Two joints of a robot arm are carried by a reducer on one side and by a hollow journal on the other, through which the cables pass. This is the journal. Each arm has two, so 800 a year are needed.

Measured from its seat in the link:
- the seat is a 100 mm bore, 10 mm deep, with six M4 threads on a 91 mm circle;
- a lip seal 80 × 100 × 7 runs from 11 to 18 mm;
- a ball bearing 80 × 100 × 10 sits from 18 to 28 mm, and must be free to slide along the journal;
- the leads reach 34 mm from the axis, and rub on a pressed-in plastic lining with a 70 mm bore and a wall of about 1.5 mm.

The bearing brings up to 1.2 kN across the axis. The joint swings back and forth at up to 355°/s, in grease.

Seal and bearing fix the outside at 80 mm, and the lined cable way wants 73 mm inside. That leaves a wall of 3.5 mm. It is ample: 1.2 kN at 18 mm from the root makes 22 N m, and over a section modulus of 14,000 mm³ that is 1.5 MPa. So wear decides the material, not strength. C45 is turned from hollow bar, then the journal is hardened and ground for the lip.

The journal is ground to 79.98 mm, 0.02 under the bearing's bore, so the ring can slide. A relief 2 mm wide and 0.3 mm deep at the shoulder lets the grinding wheel run out.

The flange is 99.97 mm across, to slide into its bore and centre there, and 5 mm thick. Six holes of 4.5 mm take the screws, whose 7 mm heads fit between journal and rim. The journal ends at 28.5 mm, half a millimetre past the bearing.

CAD program (build123d, mm):

```python
"""Trunnion."""

import math
from collections import namedtuple
from build123d import *

LEAD = 0.5  # lead-in chamfer
SLIP = 0.03
FLOAT = 0.02
RELIEF_W, RELIEF = 2, 0.6  # the run-out at a ground shoulder, and what it takes off the diameter
PITCH = {3: 0.5, 4: 0.7, 5: 0.8, 6: 1, 10: 1, 16: 1.5}
CLEARANCE = {3: 3.4, 4: 4.5, 5: 5.5, 6: 6.6}
BEARING = (80, 100, 10)
TRUNNION_T = 5
TRUNNION_BORE = 73
TRUNNION_L = 28.5
TRUNNION_PCD = 91
HERE, OVER = Location(), Rot(0, 180, 0)


def up(height):
    return Pos(0, 0, height)


def ring(place, pcd, count, start=0):
    return [place * Rot(0, 0, start + 360 * k / count) * Pos(pcd / 2, 0, 0) for k in range(count)]


Bolts = namedtuple("Bolts", "m length seats grip")  # seats: under the heads; grip: from there to the thread


def trunnion_bolts(place=HERE):
    return Bolts(4, 12, ring(place * up(TRUNNION_T), TRUNNION_PCD, 6), TRUNNION_T)


Cut = namedtuple("Cut", "kind places d depth more")


def drilled(places, d, depth):
    return Cut("drill", places, d, depth, None)


def passing(bolts, thick=None, from_below=False):
    thick = thick or bolts.grip
    return drilled([seat * up(-thick) * OVER for seat in bolts.seats] if from_below else bolts.seats, CLEARANCE[bolts.m], thick)


def tap_drill(m):
    return m - PITCH[m]


def turned(profile, place=HERE):
    """A solid of revolution about z, from (radius, z) corners."""
    return place * Solid.revolve(Face(Wire.make_polygon([(r, 0, z) for r, z in profile])), 360, Axis.Z)


def rod(place, d, z0, z1):
    return place * up(z0) * Solid.make_cylinder(d / 2, z1 - z0)


def prism(place, outline, z0, z1, taper=0):
    return place * up(z0) * (Solid.extrude_taper(outline.face(), (0, 0, z1 - z0), taper) if taper else Solid.extrude(outline.face(), (0, 0, z1 - z0)))


def arc_slot(radius, start, end, width):
    with BuildSketch() as sketch:
        with BuildLine():
            arc = CenterArc((0, 0), radius, start, end - start)
        SlotArc(arc, width)
    return sketch.sketch


def straight_slot(length, width):
    with BuildSketch() as sketch:
        SlotOverall(length, width)
    return sketch.sketch


def cutter(cut):
    """The room that one feature takes, about its place."""
    r, above = (cut.d or 0) / 2, 0.2
    if cut.kind == "face":
        return prism(HERE, cut.more, 0, cut.depth)
    if cut.kind == "groove":
        return prism(HERE, arc_slot(*cut.more, cut.d), -cut.depth, above)
    if cut.kind == "slot":
        return prism(HERE, straight_slot(cut.more, cut.d), -cut.depth, above)
    if cut.kind in ("sink", "back"):
        return rod(HERE, cut.d, 0, cut.depth)
    if cut.kind == "bore" and cut.more:
        return turned([(0, above), (r + cut.more, above), (r + cut.more, 0), (r, -cut.more), (r, -cut.depth), (0, -cut.depth)])
    if cut.kind == "tap" and not cut.more:
        core, floor = tap_drill(cut.d) / 2, cut.depth + 2 * PITCH[cut.d]
        return turned([(0, above), (r, above), (r, -cut.depth), (core, -cut.depth), (core, -floor), (0, -floor - core * math.tan(math.radians(20)))])
    if cut.kind == "ream":
        return turned([(0, above), (r, above), (r, -cut.depth), (r - 0.1, -cut.depth), (r - 0.1, -cut.depth - 1), (0, -cut.depth - 1 - r * math.tan(math.radians(20)))])
    return rod(HERE, cut.d, -cut.depth - above * (cut.kind != "bore"), above)


def machined(cuts):
    """The cutters of a list of features, in rounds: each face, bore or slot as listed, then all holes together."""
    large = [[place * cutter(cut) for place in cut.places] for cut in cuts if cut.kind not in ("drill", "tap", "ream")]
    holes = [place * cutter(cut) for cut in cuts if cut.kind in ("drill", "tap", "ream") for place in cut.places]
    return large + [holes] * bool(holes)


Turned = namedtuple("Turned", "start outside inside lead mouth", defaults=[0])  # steps along z from start: diameter, up to; mouth: a radius at the bore's far end


def stepped(start, steps, way, lead):
    """The corners (radius, z) of a row of steps, outside (way 1) or inside (way -1), with a chamfer on each edge that stands out."""
    corners, before = [], None
    for (d, end), after in zip(steps, [step[0] for step in steps[1:]] + [None]):
        first, last = (0 if not d else lead if other is None else max(min(lead, way * (d - other) / 4), 0) for other in (before, after))
        corners += [(d / 2 - way * first, start)] * bool(first) + [(d / 2, start + first), (d / 2, end - last)] + [(d / 2 - way * last, end)] * bool(last)
        start, before = end, d
    return corners


def bore_of(shape):
    """Its corners; the last two are the ends of a round mouth."""
    corners, (d, end) = stepped(shape.start, shape.inside, -1, shape.lead), shape.inside[-1]
    return corners[:-2] + [(d / 2, end - shape.mouth), (d / 2 + shape.mouth, end)] if shape.mouth else corners


def lathed(shape):
    outside, inside = stepped(shape.start, shape.outside, 1, shape.lead), bore_of(shape)
    with BuildPart() as piece:
        with BuildSketch(Plane.XZ):
            if shape.mouth:
                with BuildLine():
                    Polyline(inside[-1], *outside[::-1], *inside[:-1])
                    RadiusArc(*inside[-2:], shape.mouth)
                make_face()
            else:
                Polygon(*outside, *inside[::-1], align=None)
        revolve(axis=Axis.Z)
    return piece.part


TRUNNION = Turned(0, [(BEARING[1] - SLIP, TRUNNION_T), (BEARING[0] - RELIEF, TRUNNION_T + RELIEF_W), (BEARING[0] - FLOAT, TRUNNION_L)], [(TRUNNION_BORE, TRUNNION_L)], LEAD)
TRUNNION_CUTS = [passing(trunnion_bolts(), from_below=True)]
blank = lathed(TRUNNION)
cuts = TRUNNION_CUTS

with BuildPart() as piece:
    add(blank)
    for cutters in machined(cuts):
        add(cutters, mode=Mode.SUBTRACT)

result = piece.part
```
